Please design the wall of the electronics housing on an underwater crawler, as two identical halves; that makes 120 pieces a year.

The finished wall is 280 × 210 mm outside and stands 40 mm high between a floor plate and a lid rim, both welded to it. The rim's opening is 270.5 × 200.5 mm with 6 mm corners.

Each 210 mm end has ports for six bulkhead connectors, 31 mm apart and centred, with their axes 20.5 mm above the floor. A connector has an M16 stem, a 26 mm flange with an O-ring in its face, and a nut inside. The O-ring needs a flat, smooth seat.

Outside is sewage at 3 bar; inside is air.

Both ends carry the same six ports, so I split the wall in the middle of its long sides. Each half is a U: one end of 210 mm and two legs of 140 mm. Turned half round, the same piece closes the box.

It is laser cut from 4.76 mm 316 and folded with 6 mm inside corners, which match the rim's opening. Water at 3 bar bends the 40 mm height by 0.3 × 40²/8 = 60 N mm per mm. Between the port holes, with the metal thinned to 4.16 mm, that is about 44 MPa against a yield of 205.

Welding would warp a finished sealing face, so the ports are cut afterwards in one set-up. Each is a plain 16.27 mm bore in a spot face 27 mm across and 0.6 mm deep, with a 0.3 mm chamfer. The nut draws the flange flat onto it, and the wall needs no thread.

CAD program (CadQuery, mm):

```python
"""Housing wall. Half of the wall: one end, with six connector ports, and half of each side."""

import cadquery as cq

T5 = 4.76
T10 = 9.53
BOX_Z = 158
BOX_SIZE = (280, 210)
BOX_WALL = 40
BOX_R = 6
FLOOR_TOP = BOX_Z + T10
PORT_Y, PORT_Z = [31 * (k - 2.5) for k in range(6)], 188
PORT_BORE, PORT_SEAT, PORT_SUNK, PORT_EDGE = 16.27, 27, 0.6, 0.3


def rounded_block(length, width, radius):
    """A block from x = 0 on, with its two upright edges at the far end rounded."""
    return (
        cq.Workplane("XY")
        .box(length, width, BOX_WALL, centered=(False, True, False))
        .edges("|Z and >X")
        .fillet(radius)
    )


x, y = (v / 2 for v in BOX_SIZE)
wall = rounded_block(x, 2 * y, BOX_R + T5).cut(rounded_block(x - T5, 2 * (y - T5), BOX_R))

port_cutter = (
    cq.Workplane("XY")
    .polyline([
        (0, 0),
        (0, PORT_SEAT / 2),
        (-PORT_SUNK, PORT_SEAT / 2),
        (-PORT_SUNK, PORT_BORE / 2 + PORT_EDGE),
        (-PORT_SUNK - PORT_EDGE, PORT_BORE / 2),
        (-T5, PORT_BORE / 2),
        (-T5, 0),
    ])
    .close()
    .revolve(360, (0, 0, 0), (1, 0, 0))
)
for port in PORT_Y:
    wall = wall.cut(port_cutter.translate((x, port, PORT_Z - FLOOR_TOP)))

result = wall
```
